- The short lower length of a dredging robot's suction duct, between a level neck and the nozzle.
- Datum: where its axis meets the neck's. The neck is 127 outside and comes from aft.
- The axis meets the nozzle's flat lid 51 ahead and 75 below. The lid slopes 10°, its aft edge lower, and has a hole of 114.
- Two upright lugs, 36 either side of the middle, are joined to neck and leg and carry the brush head.
- Worst load: 4 kN pushing aft, 336 below the neck's axis.
- 90 m³/h of abrasive sludge with 30 mm solids; airtight.
- 40 needed yearly.

Since the neck is 127 outside, the leg is cut from the same tube size, in S355 so that it welds to plate lugs and lid. The axis is only 91 long and turns 55.8° from the neck. A bend of usual radius doesn't fit in that length, so both ends are sawn.

The upper cut is half the turn, 27.9°, and matches the neck. The lower one is 24.2° off square and lies flat on the sloping lid. Both shorten the same side, which leaves about 29 mm at the back and 153 in front.

The wall is 5. The 4 kN push gives 1,344 N m, and on this section (56,200 mm³) that is 24 MPa, so most of the wall can wear away. The bore of 117 carries the flow at 2.3 m/s and is far wider than the stones.

CAD program (CadQuery, mm):

```python
"""Duct leg. Origin where its axis meets the neck's; z runs down the leg to the lid, x toward its long front side."""

from math import atan2, degrees, hypot, radians, tan
import cadquery as cq

PUMP_Z = 435
DUCT_D = 127
DUCT_WALL = 5
DUCT_KNEE = -395
NOZZLE_TOP = (-446, 360)
NOZZLE_LEAN = 10

d = DUCT_D
wall = DUCT_WALL

run, drop = DUCT_KNEE - NOZZLE_TOP[0], PUMP_Z - NOZZLE_TOP[1]
length = hypot(run, drop)
lean = degrees(atan2(run, drop))
start = tan(radians((90 - lean) / 2))  # slope of the mitre at the neck
end = tan(radians(lean - NOZZLE_LEAN))  # slope of the cut at the lid

# Side view of the leg between its two slanted ends, a little wider than the pipe
x = d / 2 + wall
side = (
    cq.Workplane("XZ")
    .polyline([(-x, x * start), (x, -x * start), (x, length + x * end), (-x, length - x * end)])
    .close()
    .extrude(d, both=True)
)

tube = (
    cq.Workplane("XY", origin=(0, 0, -d))
    .circle(d / 2)
    .circle(d / 2 - wall)
    .extrude(length + 2 * d)
    .intersect(side)
)

result = tube
```
